- Holds a cutting torch and lets it tilt 45° to either side.
- Torch: a 29.94 mm round barrel, upright, that must slide, turn and be locked by hand.
- Tilt axis: horizontal, square to the torch and meeting its axis. Datum is the middle of the supporting ring, 70 mm behind the torch's axis.
- Ring: bore 22 mm, 18 mm long, 36 mm outside. It can be tightened.
- The ring's front face has a curved slot at 14.5 mm radius, 4.76 mm wide and 4.2 mm deep, which ends the swing of a 4 mm pin. Seen from the torch, the slot's middle is on the right, level with the tilt axis. An index mark sits on the ring's rim, level with the axis on the left.
- The angle must be readable every 5°, and the holder must not slip out of the ring.
- Load: 60 N sideways on the torch.
- Surroundings: radiant heat, spatter.
- Yearly need: 3,000.

Clamp, neck and pivot form one A380 die casting. Its bearing surfaces are then turned and bored.

- **Clamp:** a 30 mm bore, 26 mm long, in a sleeve with a 4.5 mm wall. A 1.6 mm slit and an M5 screw hole through the lug, 24 mm ahead of the torch's axis, let it close on the barrel.
- **Pivot:** 21.95 mm in the 22 mm ring. A groove just behind the ring takes a circlip. The neck and pivot are cored hollow, which saves mass. The walls stay uneven: about 3 mm at the pivot, 4.5 mm along most of the neck and 10 mm at the collar. The collar can turn porous, so the first castings must be sawn through there, where the stop pin is pressed in.
- **Strength:** 60 N × 61 mm gives 3.7 N m at the pivot's root, about 5 MPa.
- **Stop:** a reamed hole at 14.5 mm radius holds the 4 mm pin.
- **Scale:** a 36 mm collar matches the ring's outside and carries 19 engraved ticks, from −45° to 45°, beside the index.

The part in FreeCAD (millimetres):

```python
"""Torch holder."""

import FreeCAD as App
import Part
from FreeCAD import Vector
from math import cos, radians, sin, tan

ORIGIN = Vector(0, 0, 0)
UP = Vector(0, 0, 1)
RIGHT = Vector(1, 0, 0)
BACK = Vector(0, 1, 0)
FRONT = Vector(0, -1, 0)
CLEAR = {3: 3.4, 4: 4.5, 5: 5.5, 6: 6.6, 8: 9}
TIGHT = 0.02  # comes off the reamed hole of a pressed dowel
LEAD_IN = 0.4
DRAFT = 1.5
SLIT = 1.6


def polar(radius, angle):
    return radius * cos(radians(angle)), radius * sin(radians(angle))


POST_Y = 146
PIVOT_D = 22
PIVOT_R = 18
PIVOT_HALF = 9
BEVEL = 45
STOP_R = 14.5
TORCH_Y = 76
TORCH_D = 30
HOLDER_R, HOLDER_Z, HOLDER_LUG, COLLAR_L = 19.5, (-14, 12), 24, 8
TICK_STEP, TICK_D, TICK_L = 5, 0.794, 2


def outline(points):
    """A polygon; a third number rounds that corner."""
    places = [Vector(p[0], 0, p[1]) for p in points]
    bends = []
    for i, point in enumerate(points):
        corner = places[i]
        if len(point) == 2:
            bends.append([corner])
            continue
        radius = point[2]
        u = (places[i - 1] - corner).normalize()
        v = (places[(i + 1) % len(places)] - corner).normalize()
        half = u.getAngle(v) / 2
        start = corner + u * (radius / tan(half))
        middle = corner + (u + v).normalize() * (radius / sin(half) - radius)
        end = corner + v * (radius / tan(half))
        bends.append([start, middle, end])
    edges = []
    for i, bend in enumerate(bends):
        edges.append(Part.LineSegment(bends[i - 1][-1], bend[0]).toShape())
        if len(bend) == 3:
            edges.append(Part.Arc(*bend).toShape())
    return Part.Face(Part.Wire(edges))


def turned(profile, at=ORIGIN, along=UP):
    """Revolves (radius, height) points about an axis; both ends are closed to it."""
    closed = [(0, profile[0][1])] * (profile[0][0] > 0) + list(profile) + [(0, profile[-1][1])] * (profile[-1][0] > 0)
    solid = outline(closed).revolve(ORIGIN, UP, 360)
    solid.Placement = App.Placement(at, App.Rotation(UP, along))
    return solid


def through(d, start, end):
    r = d / 2
    return [(r + LEAD_IN, start), (r, start + LEAD_IN), (r, end - LEAD_IN), (r + LEAD_IN, end)]


def reamed(at, along, size, depth):
    r = round(size - 0.2, 1) / 2
    return turned([(size / 2, 0), (size / 2, depth), (r, depth), (0, depth + 0.6 * r)], at, along)


def pinch_holes(at, along, size, width):
    """Clear through the near lug and tapped through the far one."""
    return [Part.makeCylinder(size / 2, width + 2.5, at, along),
            Part.makeCylinder(CLEAR[size] / 2, width / 2 - SLIT / 2 + 0.1, at, along)]


def clamp_lug(y, z, root, radius, half):
    """A cast lug, round about a screw along x, that runs back to y = root."""
    tip = radius - half * tan(radians(DRAFT))
    upper = [Vector(-half, y, z + tip), Vector(0, y, z + radius), Vector(half, y, z + tip)]
    lower = [Vector(half, y, z - tip), Vector(0, y, z - radius), Vector(-half, y, z - tip)]
    nose = [Vector(-half, y, z), *upper, Vector(half, y, z)]
    nose = Part.Face(Part.makePolygon([*nose, nose[0]])).revolve(Vector(0, y, z), RIGHT, 180)
    body = Part.Face(Part.makePolygon([*upper, *lower, upper[0]])).extrude(Vector(0, root - y, 0))
    return nose.fuse(body).removeSplitter()


def front_slit(y, span):
    return Part.makeBox(SLIT, 50, span[1] - span[0], Vector(-SLIT / 2, y - 50, span[0]))


STOP_PIN = 4
STOP_PIN_IN = 6.3
HOLDER_Y = TORCH_Y - POST_Y
HOLDER_END = PIVOT_HALF + 3
PIVOT_FIT_R = (PIVOT_D - 0.05) / 2
HOLDER_PIVOT = [(PIVOT_R, -PIVOT_HALF - COLLAR_L), (PIVOT_R, -PIVOT_HALF),
                (PIVOT_FIT_R, -PIVOT_HALF), (PIVOT_FIT_R, PIVOT_HALF + 0.05),
                (21 / 2, PIVOT_HALF + 0.05), (21 / 2, PIVOT_HALF + 1.35),
                (PIVOT_FIT_R, PIVOT_HALF + 1.35), (PIVOT_FIT_R, HOLDER_END - LEAD_IN),
                (PIVOT_D / 2 - LEAD_IN, HOLDER_END)]
HOLDER_CORE = [(6.8, HOLDER_Y + 20, 3), (8.2, HOLDER_END + 1)]
HOLDER_LUG_HALF = 9
HOLDER_SCREW = Vector(-HOLDER_LUG_HALF, HOLDER_Y - HOLDER_LUG, -1)
HOLDER_HOLES = [*pinch_holes(HOLDER_SCREW, RIGHT, 5, 2 * HOLDER_LUG_HALF),
                reamed(Vector(STOP_R, -PIVOT_HALF, 0), FRONT, STOP_PIN - TIGHT, STOP_PIN_IN + 0.2)]
TICKS = [polar(PIVOT_R, 180 + angle) for angle in range(-BEVEL, BEVEL + 1, TICK_STEP)]  # x, z


def torch_holder_casting():
    """The pivot's axis is y."""
    low, high = HOLDER_Z
    head = turned([(HOLDER_R, low), (HOLDER_R, high - 5), (HOLDER_R + 1.3, high - 4), (HOLDER_R + 1.3, high)], Vector(0, HOLDER_Y, 0))
    collar = -PIVOT_HALF - COLLAR_L
    neck = [(11.5, HOLDER_Y + 10), (11.5, collar - 15, 4), (14.5, collar - 10, 3), (14.5, collar - 0.35)]
    pivot = turned(neck + HOLDER_PIVOT, ORIGIN, BACK)
    lug = clamp_lug(HOLDER_SCREW.y, HOLDER_SCREW.z, HOLDER_Y - 8, 8, HOLDER_LUG_HALF)
    return head.fuse(pivot).fuse(lug).removeSplitter()


holder = torch_holder_casting()
holder = holder.cut(turned(HOLDER_CORE, ORIGIN, BACK))
holder = holder.cut(turned(through(TORCH_D, *HOLDER_Z), Vector(0, HOLDER_Y, 0)))
holder = holder.cut(front_slit(HOLDER_Y, HOLDER_Z))
for x, z in TICKS:
    holder = holder.cut(Part.makeCylinder(TICK_D / 2, TICK_L, Vector(x, -PIVOT_HALF, z), FRONT))
for hole in HOLDER_HOLES:
    holder = holder.cut(hole)

result = holder.removeSplitter()
Part.show(result)
```
